- Keeps dust and water jets (IP55) out of the joint between an electrical box and its hinged cover.
- Lies in a groove in the box's rim: outside 331.9 × 161.4 mm, corner radius 3.2 mm, 3.2 mm wide.
- With the cover shut, its edge stands 3.6 mm above the groove's floor. At the hinge end the edge is bevelled and rises by 1.6 mm toward the outside.
- At mid-length the cover bows outward by up to 0.95 mm more.
- Squeeze wanted: 20 to 40 % of the free thickness all the way round, over at least part of the width.
- Two screws at one end and a hinge at the other pull the cover down, so the closing force must stay low.
- The cover is opened for each change of wiring; the seal stays in the box.
- 20,000 a year.

The thickness has to absorb the cover's bow. At 6 mm, the seal is squeezed (6 − 3.6) / 6 = 40 % at the screws and (6 − 4.55) / 6 = 24 % at mid-length. Under the bevel at the hinge it falls from 40 to 13 % toward the outside. A 5 mm seal would keep only 9 % at mid-length and could leak.

Such a squeeze needs soft foam. At about 20 kPa, a ring 3 mm wide and some 974 mm long pushes back with 974 × 3 × 0.02 = 58 N, which the two screws and the hinge can hold.

It is a flat ring of one thickness, so a steel-rule die cuts it from sheet in one stroke, without a joint that could open. At 331.7 × 161.2 mm outside and 3 mm wide, it drops into the groove with 0.1 mm to each side and is glued to the floor.

The part in build123d (millimetres):

```python
"""Cover seal."""

from build123d import *

LEFT, RIGHT, HALF = -168.5, 162, 80  # the cover's outline at the seam
CORD = 3
COVER_FOAM = 6
ADD, CUT = Mode.ADD, Mode.SUBTRACT


def level(x, y, z0, z1):
    return Plane((x, y, z0), (1, 0, 0), (0, 0, z1 - z0))


def pad(x0, x1, y0, y1, z0, z1, draft=0.0, r=0.0, mode=ADD):
    """A rectangle at z0, drawn to z1 and narrowing by its draft."""
    with BuildSketch(level((x0 + x1) / 2, (y0 + y1) / 2, z0, z1)) as plan:
        RectangleRounded(abs(x1 - x0), abs(y1 - y0), r) if r else Rectangle(abs(x1 - x0), abs(y1 - y0))
    return extrude(plan.sketch, abs(z1 - z0), taper=draft, mode=mode)


def grown(box, by):
    return box[0] - by, box[1] + by, box[2] - by, box[3] + by


def seam(by):
    return grown((LEFT, RIGHT, -HALF, HALF), by)


def ring(box, width, r, z0, z1, mode=ADD):
    """A frame inside the box, with outside corners of radius r."""
    with BuildPart(mode=Mode.PRIVATE) as frame:
        pad(*box, z0, z1, r=r)
        pad(*grown(box, -width), z0, z1, r=max(r - width, 0), mode=CUT)
    return add(frame.part, mode=mode)


COVER_SEAL = (seam(0.6), 3.1)  # outline, corner radius


def make_seal(box, r, thick=CORD):
    with BuildPart() as seal:
        ring(box, CORD, r, 0, thick)
    return seal.part


result = make_seal(*COVER_SEAL, COVER_FOAM)
```
